Inside a robot's forearm, the front length of a two-piece hollow shaft carries 61 N·m at about 1,330 rpm to a bevel gear. The datum is the end face of the rear length, which has a 28 mm socket; a 28 mm bearing lies in it, 30 mm deep, and must be shut in. Ahead of the datum come a 35 × 47 × 10 bearing at 463 to 473 mm, a spacer to 478, the gear to 507 (35 mm bore, 10 × 8 × 25 key) and a 1 mm shim with its circlip. A 15 × 28 × 7 bearing sits inside the front end at 506 to 513 and must be free to slide. A 17.5 mm bar turns within the shaft, and a tube of 41.3 mm bore surrounds it. We build 3,000 a year.

The shaft has to fit between a bar and a tube, so I look for stock that needs no work along its length. Bright 42CrMo4 tube, 38.1 outside and 19.05 inside, clears the bar by 0.8 mm and the outer tube by 1.6. Torsion in it is only 6 MPa. Only the ends are turned.

At the rear a 30 mm spigot, 28.07 in diameter, presses into the socket and its end shuts the bearing in. A short 23 mm counterbore there keeps it off the bearing's inner ring. The last 10 mm before the shoulder is serrated, so the joint does not rely on the press fit alone and can be made at any angle.

At the front the shaft drops to 35 mm at 463, which gives the large bearing its shoulder. The keyway leaves 3 mm of wall. The inner bearing's seat is 28.02 mm, loose enough to slide, and 2.5 mm of steel remains between it and the circlip groove.

The model, in OpenSCAD:

```openscad
// J5 front shaft, along z toward the gear. The datum, the end face of the rear length, is at z = 730; the gear's apex, which is the wrist centre, is at z = 1280.

$fn = 96;

FOREARM = 1280;
FLOAT = 0.02;  // a bearing ring that may slide, on its diameter

// A shaft that is pressed into a bore of that size: twice IT8 over it.
function tight(d) = d + (d <= 18 ? 0.05 : d <= 30 ? 0.07 : 0.09);

BIG_MITRE_BACK = 72;    // from the gear's apex to the gear's back
SMALL_MITRE_BACK = 37;  // and to the front end of this shaft
BIG_SETTING_RING = [35, 38.5, 5];
J5_BEARING = BIG_MITRE_BACK + BIG_SETTING_RING[2];  // from the wrist centre to the bearing that locates the J5 shaft

KEY_10 = [10, 8, 25, 5];      // width, height, length, depth
CIRCLIP_35 = [33, 1.5, 1.6];  // DIN 471: groove, thickness, groove's width

MIDDLE_TUBE = [38.1, 19.05];
J5_JOINT = 730;
SPLICE = 30;
BIG_MITRE_FRONT = 42;
BIG_MITRE_KEY = 59;
NOSE_BEARING = SMALL_MITRE_BACK + 7;

// Lands: diameter, from, to. The straight knurl at the root of the spigot, z = 719 to 729, is left smooth in the solid.
outside = [
    [tight(28), J5_JOINT - SPLICE, J5_JOINT],
    [MIDDLE_TUBE[0], J5_JOINT, FOREARM - J5_BEARING - 10],
    [35, FOREARM - J5_BEARING - 10, FOREARM - SMALL_MITRE_BACK]
];
inside = [
    [23, J5_JOINT - SPLICE, J5_JOINT - SPLICE + 2],
    [MIDDLE_TUBE[1], J5_JOINT - SPLICE + 2, FOREARM - NOSE_BEARING - 1],
    [28 + FLOAT, FOREARM - NOSE_BEARING - 1, FOREARM - SMALL_MITRE_BACK]
];

function reversed(list) = [for (i = [len(list) - 1 : -1 : 0]) list[i]];

// One side of a turned profile, with a lead-in at each end.
function side(lands, way, lead) =
    let (
        line = [for (land = lands) for (z = [land[1], land[2]]) [land[0] / 2, z]],
        last = len(line) - 1,
        a = line[0],
        b = line[last]
    )
    concat(
        [[a[0] + way * lead, a[1]], [a[0], a[1] + lead]],
        [for (i = [1 : last - 1]) line[i]],
        [[b[0], b[1] - lead], [b[0] + way * lead, b[1]]]
    );

// A turned piece from lands (diameter, from, to), with a lead-in at each end.
module stepped(outside, inside, lead = 0.5) {
    rotate_extrude()
        polygon(concat(side(outside, -1, lead), reversed(side(inside, 1, lead))));
}

module sleeve(bore, outside, z0, z1) {
    rotate_extrude()
        translate([bore / 2, z0])
            square([(outside - bore) / 2, z1 - z0]);
}

module key_shape(shaft, key, middle) {
    width = key[0];
    height = key[1];
    length = key[2];
    depth = key[3];
    translate([shaft / 2 - depth, 0, middle])
        rotate([0, 90, 0])
            linear_extrude(height)
                hull()
                    for (x = [-1, 1] * (length - width) / 2)
                        translate([x, 0])
                            circle(d = width);
}

// For a circlip whose rear side lies on a face.
module groove(circlip, face) {
    sleeve(circlip[0], circlip[0] + 8, face, face + circlip[2]);
}

difference() {
    stepped(outside, inside);
    groove(CIRCLIP_35, FOREARM - BIG_MITRE_FRONT);
    key_shape(35, KEY_10, FOREARM - BIG_MITRE_KEY);
}
```
